We need the plate that closes the underside of a welding carriage's housing. It also carries two bearing blocks below and a lifting handle above. Coordinates in mm: x along the pipe, y round it.

- Underside to cover: x 28 to 150, y -102 to 34, less the corner x 28 to 36 above y 13; plus a nose x -8 to 28, y -55 to 13. At the corner x 142 to 150 above y 13 the housing is cut away for a side plate, whose lower edge lies level with the underside from y 18 on; cover that corner too. M4 threads at x 56 and 122, y -96 and 22. 4 mm dowels at (108, -96) and (70, 22).
- Other parts bear on the housing's end faces at x 28 and 150, and must not touch this plate.
- Bearing blocks: M4 screws from below at x 33 and 144.6, 4 mm dowels at x 39.5 and 138.1, each at y -96 and -70.
- Handle: M4-tapped feet at (34, -124) and (122, -124), lifting 230 N with shock.

A guide ring passes close underneath, so nothing may hang down. Outdoors, wet. 100 a year.

The outline follows the housing, set back 0.5 mm at x 28.5 and 149.5 so the end faces stay free. A tail runs to y -132 for the handle. It is 6 mm 6061 plate, laser-cut. The tail is 121 mm wide and the handle stands 22 mm past the housing, so 230 N gives 230 × 22 / 726 = 7 MPa. The thickness serves the M4 threads for the bearing blocks and lets the countersunk heads lie flush underneath.

Two tight dowel holes in each piece would fight over their spacing. So each pair has one round hole of 4.03 mm and one slot of 4.03 × 5.03 mm pointing at it: the slot still fixes the angle, but allows 0.5 mm either way in distance. A laser edge is too rough for dowels, so holes and slots are milled in one set-up, which then locates the plate for threads and countersinks.

The model, in CadQuery:

```python
"""Deck."""

import math
import cadquery as cq

CLEAR = {3: 3.4, 4: 4.5, 5: 5.5, 6: 6.6}
DOWEL_D = 4
PIN_LOOSE = 0.03
BEARINGS = {"6800": (10, 19, 5, 12.9), "688": (8, 16, 5, 10.6), "696": (6, 15, 5, 8.9), "683": (3, 7, 3, 4.3)}
DECK_T = 6
DECK_BACK = 0.5
TAIL_Y = -132
BOX_X = (36, 126)
BOX_Y = (-102, 34)
STEP_X = 150
NOSE_X = -8
NOSE_Y = (-55, 13)
PLATE_T = 8
FRONT_PLATE_X, REAR_PLATE_X = BOX_X[0] - PLATE_T, STEP_X - PLATE_T
DECK_SCREWS = [(x, y) for x in (56, 122) for y in (-96, 22)]
DECK_DOWELS, DOWEL_FLOAT = [(70, 22), (108, -96)], 1
HANDLE_SPAN = 88
TAIL_HANDLE_AT = (78, -124)
IDLER_Y = -83
SHOULDERS = (35.5, REAR_PLATE_X)
BEARING_W = BEARINGS["6800"][2]
END_FLOAT = 0.1
IDLER_BLOCK_HOLE = 13
IDLER_SEAT_DEPTH = 13.5
IDLER_SCREW_AT = 11
IDLER_DOWEL_AT = 4.5

# x of each idler block, and the way its back faces
IDLER_BLOCKS = [(SHOULDERS[0] - BEARING_W + IDLER_SEAT_DEPTH, -1),
                (SHOULDERS[1] + BEARING_W + END_FLOAT - IDLER_SEAT_DEPTH, 1)]


def idler_block_holes(back):
    return [(x + way * back, IDLER_Y + s * IDLER_BLOCK_HOLE) for x, way in IDLER_BLOCKS for s in (-1, 1)]


def deck_dowel_pairs():
    """Hole and slot for the housing, and for each idler block."""
    places = DECK_DOWELS + idler_block_holes(IDLER_DOWEL_AT)
    return [sorted(places[k:k + 2], key=lambda at: at[1]) for k in range(0, len(places), 2)]


def tail_handle_feet():
    return [(TAIL_HANDLE_AT[0] + s * HANDLE_SPAN / 2, TAIL_HANDLE_AT[1]) for s in (-1, 1)]


front, rear = FRONT_PLATE_X + DECK_BACK, STEP_X - DECK_BACK  # clear of the parts that bear on the housing's end faces
deck = (
    cq.Workplane("XY")
    .polyline([(front, TAIL_Y), (rear, TAIL_Y), (rear, BOX_Y[1]), (BOX_X[0], BOX_Y[1]), (BOX_X[0], NOSE_Y[1]),
               (NOSE_X, NOSE_Y[1]), (NOSE_X, NOSE_Y[0]), (front, NOSE_Y[0])])
    .close()
    .extrude(DECK_T)
    .edges("|Z")
    .fillet(3)
)

# flush, to pass over small rings; y is flipped on the underside
deck = (
    deck.faces("<Z")
    .workplane(origin=(0, 0, 0))
    .pushPoints([(x, -y) for x, y in DECK_SCREWS + tail_handle_feet()])
    .cskHole(CLEAR[4], 2.24 * 4, 90)
)

deck = deck.cut(cq.Workplane("XY").pushPoints(idler_block_holes(IDLER_SCREW_AT)).circle(4 / 2).extrude(DECK_T))

dowel_d = DOWEL_D + PIN_LOOSE
for hole, slot in deck_dowel_pairs():
    toward_hole = math.degrees(math.atan2(hole[1] - slot[1], hole[0] - slot[0]))
    deck = deck.cut(cq.Workplane("XY").center(*hole).circle(dowel_d / 2).extrude(DECK_T))
    deck = deck.cut(
        cq.Workplane("XY").center(*slot).slot2D(DOWEL_FLOAT + dowel_d, dowel_d, toward_hole).extrude(DECK_T)
    )

result = deck
```
